An air cylinder lifts the cage under a wafer robot's arm, while separate rods guide it. Cylinder and guides never line up exactly, so the cylinder's stud must float sideways under the cage plate. This part holds the stud's head there.

- Stud: head 18 mm across and 4 mm high, with 0.3 mm chamfers, on a 12 mm neck. Its top pushes straight on the plate's underside.
- Float: 0.5 mm to every side, and no more than 0.3 mm in height.
- Cage plate: three M3 threads on a 28 mm circle round the stud's axis.
- Pulling down, the cylinder (32 mm bore, 12 mm rod, 4.5 bar) gives 311 N.
- A spanner needs the stud's flats, which begin 12.5 mm below the plate. This part and its screw heads must end above them.
- Clean air, 18 to 28 °C; 120 a year.

Lifting goes straight from stud to plate, so this part works only when the cylinder pulls down. That load is small enough for 6061-T6, turned and bored on the bar and then drilled.

It is a stepped ring. The upper recess, 19 mm across and 4.2 mm deep, gives the 18 mm head 0.5 mm to each side and 0.2 mm in height. The 13 mm hole below gives the 12 mm neck the same side play, so neither touches before the other.

The ledge under the head is 4.3 mm thick. With the head's edge chamfered to 17.4 mm, it bears on 105 mm², and 311 / 105 = 3 MPa.

At 38 mm outside diameter there is 2.8 mm of wall between recess and screw holes, and the 5.5 mm heads lie wholly on the face. The height is 8.5 mm; with 3 mm heads that makes 11.5 mm, which leaves 1 mm above the spanner flats.

The part in CadQuery (millimetres):

```python
"""Coupling cup. Its lower face is at z = 0; its top, at z = 8.5, lies against the cage plate's underside."""

import cadquery as cq

CLEAR = {2: 2.4, 3: 3.4, 4: 4.5, 5: 5.5, 6: 6.6}
CHAMFER = 0.3  # on turned corners
ROD_D = 12
CUP_D, CUP_HEIGHT, CUP_RECESS, CUP_SCREW_R, STUD_HEAD = 38, 8.5, 4.2, 14, (18, 4)  # floating rod coupling

cup = (
    cq.Workplane("XY")
    .circle(CUP_D / 2)
    .extrude(CUP_HEIGHT)
    .edges("%CIRCLE")
    .chamfer(CHAMFER)
    .faces(">Z")
    .workplane(origin=(0, 0, CUP_HEIGHT))
    .cboreHole(ROD_D + 1, STUD_HEAD[0] + 1, CUP_RECESS)
    .faces(">Z")
    .workplane(origin=(0, 0, CUP_HEIGHT))
    .polarArray(CUP_SCREW_R, 90, 360, 3)
    .hole(CLEAR[3])
)

result = cup
```
